A thin scoop blade is bolted under the forearm of a noodle robot. The blade is only 0.5 mm thick, and bolt heads alone would dimple it and let it flutter. A backing piece goes between heads and blade.

What it meets, measured outward from the inner bolt:
- two M6 hexagon bolts, 0 and 20 mm, tightened to 5 N m;
- the blade's flat shank, 25 mm wide, from −18 mm to the start of its bend at 33 mm;
- bolt heads 4 mm high below it;
- uncut dough, which comes within 11 mm of the blade's underside.

It moves with the blade, 200 strokes a minute, so it should be light. It touches dough, is taken off with every blade change and must survive washing. Yearly number: 400.

5 N m on an M6 bolt is about 5 / (0.2 × 0.006) = 4.2 kN, and this has to be spread over a 0.5 mm sheet. A flat bar does it, 48 × 25 × 3 mm. It covers the shank's full width, so the blade is backed right to its sides.

It starts level with the shank and ends 10 mm past the outer bolt, about 3 mm short of the blade's bend, which it must not press on.

Thickness is limited from below: 3 mm of bar and 4 mm of bolt head take 7 of the 11 mm above the dough.

The holes are 6.4 mm, close on the bolts, so that the bar goes back to the same place; the blade is placed by its own holes. The part is laser cut from 304 and tumbled, which takes the burr off all edges at once; people handle it at every blade change.

The part in FreeCAD (millimetres):

```python
"""Blade bar. x runs outward from the axis of the robot's elbow, so the inner bolt is at x = 308; the blade lies on the top face, z = 3."""

import FreeCAD as App
import Part
from FreeCAD import Vector

FOREARM_TO = 338
HOLDER_BOLTS = (308, 328)
HOLDER_HOLE = 6.4
BAR_W = 25
BAR_T = 3
BAR_L = 48
CORNER_R = 2

HOLDER_X0 = FOREARM_TO - BAR_L


def holder_holes(d=HOLDER_HOLE):
    return [Part.makeCylinder(d / 2, BAR_T, Vector(x, 0, 0)) for x in HOLDER_BOLTS]


bar = Part.makeBox(BAR_L, BAR_W, BAR_T, Vector(HOLDER_X0, -BAR_W / 2, 0))
corners = [e for e in bar.Edges if abs(e.CenterOfMass.z - BAR_T / 2) < 1e-6]
bar = bar.makeFillet(CORNER_R, corners)

result = bar.cut(holder_holes())
Part.show(result)
```
